Four steel posts on a cabinet carry this small white shelf for ornaments, the highest surface of the unit, and it ties their upper ends together. The posts end in 32 mm discs with M8 threads, 260 mm to each side of the middle, 35 and 245 mm in front of the cabinet's rear plane, and a 1.5 mm steel tab on each rear disc brings all four seats level; the shelf may not pass that plane or the cabinet's 600 mm width. It carries 50 N with less than 2 mm of sag and passes on a forward pull of 200 N, and the M8 bolts that hold it from above have flat heads 19 mm across and 3.3 mm high that must not stand proud; 300 a year.

The shelf should look like part of the cabinet below, so it takes the full 600 mm width and sits flush with the rear. A depth of 280 mm puts the front posts 35 mm behind its front edge, matching the rear pair.

I use 18 mm melamine-faced MDF, cut to 598 x 278 mm to leave room for 1 mm edge band on all sides. Over the 520 mm between posts, 50 N spread out sags it about 0.3 mm.

Each bolt gets a 9 mm hole with a 20 mm counterbore, 3.5 mm deep. The head then lies 0.2 mm below the surface, and 14.5 mm of board remains for the bolt to clamp. All four holes are bored from above in one setting. The heads remain visible, which I accept for a shelf that can be taken off with one key.

The part in OpenSCAD (millimetres):

```openscad
// Top shelf. y = 0 is its banded front edge, 280 mm in front of the cabinet's rear plane; z = 0 is its upper face.

$fn = 96;

WIDTH = 600;
DEPTH = 380;
BOARD = 18;
BAND = 1;
SHELF_D = 280;
SHELF_Y = DEPTH - SHELF_D;
POST_X = 260;
POST_IN = 35;
FRONT_Y = SHELF_Y + POST_IN;
REAR_Y = DEPTH - POST_IN;
BOLT_HOLE = 9;
HEAD_BORE = 20;  // sunk heads in the top shelf
HEAD_DEPTH = 3.5;
SHELF_SIZE = [WIDTH, SHELF_D, BOARD];
BOTH = [-1, 1];
POST_HOLES = [for (y = [FRONT_Y, REAR_Y], s = BOTH) [s * POST_X, y]];
SHELF_HOLES = [for (p = POST_HOLES) [p[0], p[1] - SHELF_Y]];
eps = 0.01;

// A board, cut short of its finished size by the bands.
module board(length, width, thickness, end_band = BAND) {
    translate([0, width / 2, -thickness / 2])
        cube([length - 2 * end_band, width - 2 * BAND, thickness], center = true);
}

// A bolt hole through the board, with a bore for the head in its upper face.
module bolt_hole() {
    translate([0, 0, -BOARD - eps])
        cylinder(h = BOARD + 2 * eps, d = BOLT_HOLE);
    translate([0, 0, -HEAD_DEPTH])
        cylinder(h = HEAD_DEPTH + eps, d = HEAD_BORE);
}

difference() {
    board(SHELF_SIZE[0], SHELF_SIZE[1], SHELF_SIZE[2]);
    for (p = SHELF_HOLES)
        translate(p) bolt_hole();
}
```
